Pupils change the three AA cells of their robot through this lid, with bare hands. The box hangs upright, so the lid also keeps the cells in. Datum: middle of the box; z from the face opposite the lid.
- Closed box: 60 x 60 x 20 mm, to keep the block grid.
- Tray: rim at z 17, 57 square inside, with a nail notch in the rim of the +x wall.
- Cells: along y, side by side from x -17.1 to 27.9, tops at z 15.8, at most 16.0.
- Hook in the tray: at y 4, 6 wide, its barb facing +x from x -24.9 to -24.3, flat below at z 8.5, top at z 10.7.
- Slot in the tray's +x wall: y ±5.3, z 13.4 to 15.3.
- Must stay shut when the robot is dropped. 30,000 a year.

The lid should go on with one push and come off with a fingernail, so its two sides work differently.

On the left a tab 1.4 mm thick reaches down beside the cells. Its opening snaps over the tray's hook, with 0.15 mm of play under the barb. On the right a catch 10 mm wide stands 0.55 mm proud and enters the slot. It slopes on both sides: below to snap in, above so that a nail in the notch ramps it out. The tab then swings off its hook.

A lip 1.5 mm deep and 0.15 mm smaller than the tray centres the lid. Two ribs end at z 16.15, 0.15 mm above the thickest cell, and stop the cells from climbing off their contacts. Whether the catch holds in a drop is to be tested.

The lid is injection moulded in ABS with a 1.5 mm skin. Two slides form the tab's opening and the catch.

The model, in CadQuery:

```python
"""Battery lid."""

import cadquery as cq

FLOOR_R = 0.4  # inside the lid, between skin and wall
DRAFT = 0.55
SHELL_CORNER = 1.8
BOX, TRAY_H, LID_H, BOX_WALL, BOX_EDGE = 60, 17, 3, 1.5, 1
AA_D = 14.3
CELL_PITCH, CELL_X, CELL_Z = 15, (-9.6, 5.4, 20.4), BOX_WALL + AA_D / 2
LID_LIP = 1.5
LID_LIP_WALL = 1.3
LID_RIBS = (-12, 12)
HOOK_X = -24.9
HOOK_Y = 4
HOOK_W = 6
HOOK_T = 1.4
HOOK_Z = 8.5
CATCH_W = 10
CATCH_Z = (13.4, 15.3)
CATCH_BARB = 0.55


def slab(x, y, z):
    """A block over the spans x, y and z."""
    return cq.Workplane("XY").box(
        x[1] - x[0], y[1] - y[0], z[1] - z[0], centered=False
    ).translate((x[0], y[0], z[0]))


def tub(size, z, corner, edge):
    """The outside or the hollow of a shell: widest at its rim z[0]."""
    outline = cq.Sketch().rect(size, size).vertices().fillet(corner)
    return (
        cq.Workplane("XY", origin=(0, 0, z[0]))
        .placeSketch(outline)
        .extrude(z[1] - z[0], taper=DRAFT)
        .faces(">Z")
        .edges()
        .fillet(edge)
    )


BOX_INSIDE = BOX - 2 * BOX_WALL
LID_SPIGOT = BOX_INSIDE - 0.15


def lid_room():
    inside = LID_SPIGOT - 2 * LID_LIP_WALL
    return tub(inside, (TRAY_H - LID_LIP, TRAY_H + LID_H - BOX_WALL), 0.6, FLOOR_R)


def hook_eye():
    """The opening in the lid's tab, drawn out to the left."""
    half = (HOOK_W + 0.4) / 2
    return slab(
        (-BOX, HOOK_X + HOOK_T + 1),
        (HOOK_Y - half, HOOK_Y + half),
        (HOOK_Z - 0.15, HOOK_Z + 2.6),
    )


def make_battery_lid():
    """Snaps on straight. Prised up at the notch, its right catch ramps out and its tab swings off the hook."""
    top, lip = TRAY_H + LID_H, LID_SPIGOT
    (low, high), barb = CATCH_Z, lip / 2 + CATCH_BARB
    back, root = lip / 2 - LID_LIP_WALL, TRAY_H - LID_LIP
    ceiling = top - BOX_WALL

    spigot = (
        cq.Workplane("XY", origin=(0, 0, root))
        .rect(lip, lip)
        .extrude(LID_LIP)
        .edges("|Z")
        .fillet(0.7)
    )
    lid = tub(BOX, (TRAY_H, top), SHELL_CORNER, BOX_EDGE).union(spigot).cut(lid_room())

    # hold the cells down
    for y in LID_RIBS:
        lid = lid.union(
            slab(
                (CELL_X[0] - CELL_PITCH / 2, lip / 2 - 0.5),
                (y - 0.5, y + 0.5),
                (CELL_Z + AA_D / 2 + 0.35, ceiling),
            )
        )

    # tab, narrowing downwards
    tab_plane = cq.Plane(
        origin=(HOOK_X + HOOK_T / 2, HOOK_Y, ceiling), xDir=(1, 0, 0), normal=(0, 0, -1)
    )
    tab = (
        cq.Workplane(tab_plane)
        .rect(HOOK_T, HOOK_W + 4)
        .extrude(ceiling - (HOOK_Z - 2), taper=DRAFT)
    )
    lid = lid.union(tab).cut(hook_eye())

    # catch
    catch = (
        cq.Workplane("XZ")
        .polyline(
            [
                (back, root),
                (back, low + 0.1),
                (lip / 2, low + 0.1),
                (barb, high - 0.9),
                (barb, high - 0.65),
                (lip / 2, high),
                (lip / 2, root),
            ]
        )
        .close()
        .extrude(CATCH_W / 2, both=True)
    )
    return lid.union(catch)


result = make_battery_lid()
```
